If its control fails, a motor-driven slide runs into the end of its travel. Two of these parts at each end must meet it before metal does.

- Load: 1,200 N on each from the motor, arriving at up to 180 mm/s. At that speed the moving mass brings about 3.5 J more to each: 0.8 J from the slide with its 100 kg load, the rest from the spinning ball screw and a typical motor's rotor.
- It is struck either by a flat face, or by a domed screw head 10.5 mm across and 3.3 mm high, with a flat crown 5.25 mm across. Both arrive on its axis.
- Mounting, from the support's face: a round pocket, 10 mm across and 4 mm deep, with an M3 thread in its floor. On two sides the support's face ends near the pocket's axis: 6.5 mm from it where the flat face strikes, 7.9 mm where the domed head does. The screw's button head is 5.7 mm across and 1.65 mm high, and must never be struck.
- Room: 20 mm across, and up to 12 mm out from the face.
- Dry workshop, 5 to 40 °C, some oil and grease.
- 4,000 a year.

At 4,000 a year a small mould pays, and the part has to be tough, oil-resistant rubber: TPU of 95 Shore A, injection moulded.

The screw head is the first thing to hide. A 4 mm stem, 9.8 mm across, drops into the pocket, and the M3 screw clamps its 2.3 mm floor. The head then ends just below the support's face, so it takes up none of the 10 mm outside.

The body is 17 mm across. Where the flat face strikes, it hangs up to 2 mm past the support on two sides, and about a fifth of its shoulder has no metal behind it. A 6 mm cup down the middle gives access to the screw, and the domed head's 5.25 mm crown nests in it. Against a flat face, the ring left between the rounded edges is about 142 mm², so 1,200 N makes roughly 8 MPa. A domed head touches less and sinks in further; that case needs a test.

Those 8 MPa come from the motor's push alone. To stop the moving mass as well, the rubber must push back harder. If it gives 4 mm, it takes in 3.5 + 1.2 × 4 = 8.3 J: about 2,100 N on average and, if the force rises evenly, a peak near 4,200 N, or 29 MPa on the ring. By then the body has swelled to 20 mm even if the cup closes up, and to about 21 mm if it stays open, which is more than the room it has. So the flat face needs a test too, at full speed and on the real support, with parts turned from TPU rod before the mould is ordered. If they swell past 20 mm, the body must become narrower and, within the 12 mm allowed, longer.

All walls have 1° of draft, and the cup opens outward so that the core pulls straight out.

The model, in build123d:

```python
"""Bumper. Its shoulder seats on z = 0, the stem below."""

import math
from build123d import *

BUMPER_D, BUMPER_L, BUMPER_CUP, DRAFT = 17, 10, 6, 1
STEM_D = 9.8
STEM_L = 4
BUMPER_FLOOR = 2.3
BUMPER_HOLE = 3.1

lean, floor = math.tan(math.radians(DRAFT)), BUMPER_FLOOR - STEM_L
with BuildPart() as bumper:
    with BuildSketch(Plane.XZ) as half:
        Polygon((BUMPER_HOLE / 2, -STEM_L), (STEM_D / 2 - STEM_L * lean, -STEM_L), (STEM_D / 2, 0), (BUMPER_D / 2, 0), (BUMPER_D / 2 - BUMPER_L * lean, BUMPER_L),
                (BUMPER_CUP / 2 + (BUMPER_L - floor) * lean, BUMPER_L), (BUMPER_CUP / 2, floor), (BUMPER_HOLE / 2 + BUMPER_FLOOR * lean, floor), align=None)
        fillet(half.vertices().group_by(Axis.Y)[-1], 0.6)
    revolve(axis=Axis.Z)

result = bumper.part
```
